We need 350,000 levers a year to stand between a toy insect's hip joint and the floor; one in seven serves as its proboscis instead. The hip is an ABS dome with a slot 1.8 mm wide; its floor is a 4.5 mm round about the pivot, and its ends lie 0.8 mm below the pivot to stop the leg at 90° each way. Round bearings, 1.7 mm across, are sunk into both cheeks, 1.92 mm from floor to floor, and the cheeks can spring apart by 0.2 mm in all. With the leg leaning 31° from plumb, the pivot must be 13.35 mm above a smooth table. The foot carries 0.12 N, held by friction at the hip, and slides as the toy shakes. A sideways push of 1.3 N at the foot pries the hip off its mount; the lever must survive that.

The lever has to rub at both ends, in an ABS joint and on a table, so it is moulded in acetal, which slides well and wears little.

The hub is a disc 4.2 mm across and 1.65 mm thick, which leaves 0.15 mm all round and in total across the slot. Two pips of 1.6 mm measure 1.98 mm over their ends. That is 0.06 mm more than the bearings allow, so the cheeks press on them and hold the setting. Snapping in spreads the cheeks by 0.18 mm, a little less than they can give. Small chamfers ease the pips in.

The foot is a 2.7 mm ball, which meets the table alike at any angle. Its centre lies (13.35 − 1.35) / cos 31° = 14 mm from the pivot.

The rod is 1.6 mm thick, so it meets the slot's ends at exactly 90°. It yields at about 0.40 mm³ × 65 MPa / 11.9 mm = 2.2 N, above the 1.3 N that frees the hip.

The model, in OpenSCAD:

```openscad
// Lever. The pivot is the x axis; the rod points to +z.

$fn = 96;

EDGE = 0.1;
SLOT_W = 1.8;
HUB_D = 4.2;
HUB_T = 1.65;
PIP_D = 1.6;
PIP_WAY_DEPTH = 0.06;  // a cheek springs back from 0.1, pinch included
PINCH = 0.06;  // the pips spread the cheeks by this much: 11 N, and 3 N mm of friction in the hinge
ROD_D = 1.6;
BALL_D = 2.7;
LEVER_L = 14;  // pivot to the ball's centre

// A disc around the x axis, centred, with both rims chamfered.
module disc(d, t, edge) {
    rotate([0, 90, 0])
        rotate_extrude()
            polygon([
                [0, -t / 2],
                [d / 2 - edge, -t / 2],
                [d / 2, -t / 2 + edge],
                [d / 2, t / 2 - edge],
                [d / 2 - edge, t / 2],
                [0, t / 2]
            ]);
}

union() {
    disc(HUB_D, HUB_T, EDGE);
    disc(PIP_D, SLOT_W + 2 * PIP_WAY_DEPTH + PINCH, EDGE / 2);
    cylinder(d = ROD_D, h = LEVER_L);
    translate([0, 0, LEVER_L])
        sphere(d = BALL_D);
}
```
